- Roof of a robot's welded chassis; it ties the four walls together and carries a load frame. Origin at the middle, x forward.
- Wall flanges below have M6 nuts at x 0 and ±150, y ±245, and at x ±353, y ±70. The holes for these nuts are drilled after welding, by a jig with the roof's own pattern.
- The load frame stands on top, flat, with an outline of 792 x 574 mm, corners of 55 mm and a notch 15 deep in each end, 200 wide at its floor and 230 at its mouth. Its M10 bolts go through to nuts in the flanges at x ±200, y ±245. Both frames are welded, so bolts and nuts may be 1.5 mm out of line.
- Four corner bumpers hang below on three M4 screws each: x 249, y 274; x 371, y 262; x 383, y 140, and mirrored. Their rims stand round the roof's edge, 397.3 mm from the middle in x and 288.3 in y.
- Cables and hands need openings of about 90 x 90 at x 100, y -150 and x -100, y 150, with lids on M4 screws, 92 x 108 apart.
- Load: 2.5 kN down through the M10 bolts' places.
- Robot mass is tight. 1,500 a year.

The load goes straight down into the wall flanges, so the plate is only squeezed there; its real work is to keep the walls square and to hold threads. That suits aluminium. At 5 mm in 6061 it weighs 5.8 kg, against 17 kg in steel.

The thickness also serves the 20 M4 threads for bumpers and lids. They are tapped into the plate with seven turns each, so no nuts are needed.

The outline follows the load frame and stands 0.7 mm outside it. The ten M6 holes are countersunk, because the frame lies flat on top. The M10 holes are 14 mm wide and let the bolts shift 2 mm each way to find their nuts.

Two openings of 96 x 90 mm with 8 mm corners give access. A laser cuts the outline, openings and holes from one flat sheet. The outline and the openings then get a 0.4 mm chamfer, since hands reach through.

CAD program (CadQuery, mm):

```python
"""Top plate."""

from math import radians, tan
import cadquery as cq

HALF_L, HALF_W, CORNER_R = 397, 288, 55
POD = 173  # the bumpers end this far from each corner
POD_X, POD_Y = HALF_L - POD, HALF_W - POD
BUMPER_SCREWS = [(POD_X + 25, HALF_W - 14), (HALF_L - 26, HALF_W - 26), (HALF_L - 14, POD_Y + 25)]
PLATE_T = 5
EDGE_BREAK = 0.4  # chamfer on the outline and the openings
MODULE_L = HALF_L - 1
MODULE_W = HALF_W - 1
NOTCH, NOTCH_Y = 15, 100
RIB_X = (-200, 0, 200)
MODULE_BOLT_X, FLANGE_SCREW_Y = RIB_X[-1], 245
MODULE_HOLE = 14
FLANGE_SCREWS_X, END_FLANGE_SCREW = (-150, 0, 150), (353, 70)
HATCH_AT = (100, -150)
HATCH = (96, 90)
LID_SCREWS = (92, 108)
SIDES = (1, -1)


def grid(pitch, centre=(0, 0)):
    """The four corners of a hole pattern."""
    return [(centre[0] + i * pitch[0] / 2, centre[1] + j * pitch[1] / 2) for i in SIDES for j in SIDES]


def notched_plate(t, inset=0):
    """The outline of the load frame (the module), with the notch at each end."""
    x, y = MODULE_L - inset, NOTCH_Y + inset * tan(radians(22.5))
    body = (
        cq.Workplane("XY")
        .rect(2 * x, 2 * (MODULE_W - inset))
        .extrude(t)
        .edges("|Z")
        .fillet(CORNER_R - inset)
    )
    for s in SIDES:
        notch = (
            cq.Workplane("XY")
            .polyline([(s * (x - NOTCH), -y), (s * (x + 1), -y - NOTCH - 1), (s * (x + 1), y + NOTCH + 1), (s * (x - NOTCH), y)])
            .close()
            .extrude(t)
        )
        body = body.cut(notch)
    return body


PLATE_SCREWS = [(s * x, s * y) for s in SIDES for x, y in [*((x, FLANGE_SCREW_Y) for x in FLANGE_SCREWS_X), *((END_FLANGE_SCREW[0], e * END_FLANGE_SCREW[1]) for e in SIDES)]]
MODULE_BOLTS = grid((2 * MODULE_BOLT_X, 2 * FLANGE_SCREW_Y))
ALL_BUMPER_SCREWS = [(i * x, j * y) for i in SIDES for j in SIDES for x, y in BUMPER_SCREWS]
ALL_LID_SCREWS = [(s * x, s * y) for s in SIDES for x, y in grid(LID_SCREWS, HATCH_AT)]

hatches = (
    cq.Workplane("XY")
    .pushPoints([(s * HATCH_AT[0], s * HATCH_AT[1]) for s in SIDES])
    .rect(*HATCH)
    .extrude(PLATE_T)
    .edges("|Z")
    .fillet(8)
)

plate = notched_plate(PLATE_T, -0.7).cut(hatches).faces("<Z or >Z").edges().chamfer(EDGE_BREAK)

result = (
    plate.faces(">Z")
    .workplane(origin=(0, 0, 0))
    .pushPoints(MODULE_BOLTS)
    .hole(MODULE_HOLE)
    .pushPoints(ALL_BUMPER_SCREWS + ALL_LID_SCREWS)
    .hole(4)
    .pushPoints(PLATE_SCREWS)
    .cskHole(6.6, 13.44, 90)
)
```
